- Needed: 200 a year.
- Holds a laser scanner level behind a viewing slot in a robot's base.
- Datum: the chassis's top face, on the centre line under the drive axle; x across, y rear, z up (mm).
- Scanner: 50 x 50 base at z 101, centred at y -212; fixed from below by four M3 screws in a 40 x 40 square; 0.13 kg.
- Chassis: two M4 threads at x ±18, y -152.
- A switch, a sprung bumper's guide pins and some leads fill the space under the scanner, ahead of y -190 and up to z 84.
- Caster brackets leave a lane from x -27 to 27, ahead of y -173.
- Load: the scanner's weight and floor jolts. Dry interior.

The space under the scanner is taken, so the support has to stand behind it. A Z does this: a shelf forward at the top, an upright web at y -175 and a foot running back to the two chassis threads. It clears the switch, pins and leads, by 13 mm at the web and 14 mm at the shelf, and leaves the screws open from above.

It is one strip of 3 mm 5052 aluminium, laser cut and bent twice with 3 mm inner radii. This alloy bends well and needs no coating indoors.

The width is 52 mm. That carries the 50 mm scanner and leaves 1 mm on each side in the lane between the caster brackets. The M3 holes keep 4.3 mm of metal to the edges.

Strength is no issue: 1.3 N at 37 mm from the web is 48 N mm, under 1 N/mm² in this section.

The part in OpenSCAD (millimetres):

```openscad
// Scanner bracket.

$fn = 96;

WALL = 3;  // of the tray under the chassis
TRAY_Z = 60;
PLATE = 4;
CHASSIS_Z = TRAY_Z + WALL;
CHASSIS_TOP = CHASSIS_Z + PLATE;
SCANNER_Y = -212;
SCANNER_Z = 168;
SCANNER_PITCH = 40;
BRACKET_T = 3;
BRACKET_W = 52;
BRACKET_WEB = -175;
BRACKET_FOOT_Y = -152;
SCANNER_FEET = [for (x = [-18, 18]) [x, BRACKET_FOOT_Y]];

top = SCANNER_Z - CHASSIS_TOP - BRACKET_T / 2;
foot = BRACKET_T / 2;
bend = BRACKET_T * 1.5;  // radius of the centre line, BRACKET_T inside the bends
eps = 0.01;

function grid(x, y, centre = [0, 0]) =
    [for (a = [-1, 1], b = [-1, 1]) centre + [a * x / 2, b * y / 2]];

function arc(centre, radius, from, to, steps = $fn / 4) =
    [for (k = [0:steps]) let (a = from + (to - from) * k / steps)
        centre + radius * [cos(a), sin(a)]];

// One side of the bent strip, at a distance from its centre line.
function side(distance) = concat(
    [[SCANNER_Y - 26, top + distance]],
    arc([BRACKET_WEB - bend, top - bend], bend + distance, 90, 0),
    arc([BRACKET_WEB + bend, foot + bend], bend - distance, 180, 270),
    [[BRACKET_FOOT_Y + 10, foot + distance]]
);

// Section of the bent strip, y across and z up.
module strip() {
    right = side(BRACKET_T / 2);
    left = side(-BRACKET_T / 2);
    polygon(concat(right, [for (k = [len(left) - 1:-1:0]) left[k]]));
}

// Holes through a run of the strip whose middle is at z.
module drill(places, diameter, z) {
    for (p = places)
        translate([p[0], p[1], z])
            cylinder(d = diameter, h = BRACKET_T + 2 * eps, center = true);
}

difference() {
    rotate([90, 0, 90])
        linear_extrude(BRACKET_W, center = true)
            strip();
    drill(SCANNER_FEET, 4.5, foot);
    drill(grid(SCANNER_PITCH, SCANNER_PITCH, [0, SCANNER_Y]), 3.4, top);
}
```
